An outdoor battery module has a cable channel along its left side, outside the seal, and needs a door that the fitter unscrews and swings open by hand through at least 90 degrees; 10,000 a year. With heights from the ground and depths forward from the module's rear plane, two hinges 40 mm long and 4.6 mm across the knuckle have their pin 5.3 mm forward at heights of 80 and 460 mm, with leaf holes for M3 at 16.6 mm forward and 12 mm above and below, and the case's back, 1.5 mm thick, ends 7.2 mm inward of the pin, its rear face 1.5 mm forward. Shut, the door rests on a frame 2.3 mm outward of the pin with M4 threads 167 mm forward at 69, 269 and 469 mm, which begin 0.6 mm deep in 5.4 mm holes, the front cover begins 180 mm forward, and another module may stand on top at 490 mm.

The door hides cables and keeps hands off them but seals nothing, so a plain panel of 1.5 mm DC01 is enough. It is countersunk, pierced and blanked in a die, then folded once on the brake.

At 3 to 490 mm high it leaves 3 mm to the door above. Three countersunk holes keep the M4 heads nearly flush.

The rear edge is folded in by 8 mm to stiffen the hinge side. That length comes from the swing: the fold's far corner turns 6.8 mm from the pin and passes the nearest corner of the case's back, 7.6 mm away. A 10 mm fold would turn at 8.2 mm and hit it. At each hinge a notch 42 mm high clears the knuckle and the fixed leaf.

With the screws out there is nothing to pull on, so the front edge has a finger notch 22 mm deep and 44 mm high. Four 3 mm holes take clinch studs for the hinges.

The part in CadQuery (millimetres):

```python
"""Cable door. X runs inward from its outer face, Y rearward from the middle of the module's depth (the rear plane is y = 120), Z up from the ground."""

import cadquery as cq

HEIGHT = 490
DEPTH = 240
FRONT, BACK = -DEPTH / 2, DEPTH / 2
SHEET = 1.5  # case and side covers; also their inside bend radius
SKIN_LOW = 3  # lower edge of all covers
SKIN_H = HEIGHT - SKIN_LOW
COVER_DEEP = 60
RIM_Y = FRONT + COVER_DEEP
CASE_BACK = BACK - SHEET
SIDE_SCREW_Y, SIDE_SCREW_Z = -47, (69, 269, 469)
SIDE_SINK = 8
SIDE_HOLE = 5.8
DOOR_RETURN = 8
SIDE_SEAM = 1.2
FINGER_DEEP, FINGER_H, FINGER_R, FINGER_Z = 22, 44, 10, 370  # a notch in the door's front edge
HINGE_L = 40
HINGE_KNUCKLE = 4.6
HINGE_HOLES = [(11.3, -12), (11.3, 12)]
HINGE_NOTCH = HINGE_L + 2
HINGE_Z = (80, 460)
HINGE_Y = CASE_BACK - SHEET - HINGE_KNUCKLE / 2


def side_panel(back_return):
    """A left-hand panel with its countersinks and the return at the back."""
    front = RIM_Y + SIDE_SEAM
    bend = 2 * SHEET  # outside radius
    return (
        cq.Workplane("XY", origin=(0, 0, SKIN_LOW))
        .moveTo(back_return, BACK)
        .lineTo(bend, BACK)
        .tangentArcPoint((-bend, -bend))
        .lineTo(0, front)
        .lineTo(SHEET, front)
        .lineTo(SHEET, BACK - bend)
        .tangentArcPoint((SHEET, SHEET))
        .lineTo(back_return, BACK - SHEET)
        .close()
        .extrude(SKIN_H)
        .copyWorkplane(cq.Workplane("ZY"))
        .pushPoints([(z, SIDE_SCREW_Y) for z in SIDE_SCREW_Z])
        .cskHole(SIDE_HOLE, SIDE_SINK, 90)
    )


# the rear edge swings past the fixed leaves
notch_y = HINGE_Y - HINGE_KNUCKLE / 2
hinge_notches = (
    cq.Workplane("XY", origin=(0, notch_y, 0))
    .pushPoints([(0, 0, z) for z in HINGE_Z])
    .box(DOOR_RETURN, BACK - notch_y, HINGE_NOTCH, centered=(False, False, True))
)

hinge_holes = (
    cq.Workplane("YZ")
    .pushPoints([(HINGE_Y - u, z + v) for z in HINGE_Z for u, v in HINGE_HOLES])
    .circle(3 / 2)
    .extrude(SHEET)
)

finger_notch = (
    cq.Workplane("YZ")
    .center(RIM_Y + SIDE_SEAM, FINGER_Z)
    .rect(2 * FINGER_DEEP, FINGER_H)
    .extrude(SHEET)
    .edges("|X")
    .fillet(FINGER_R)
)

door = side_panel(DOOR_RETURN).cut(hinge_notches).cut(hinge_holes).cut(finger_notch)

result = door
```
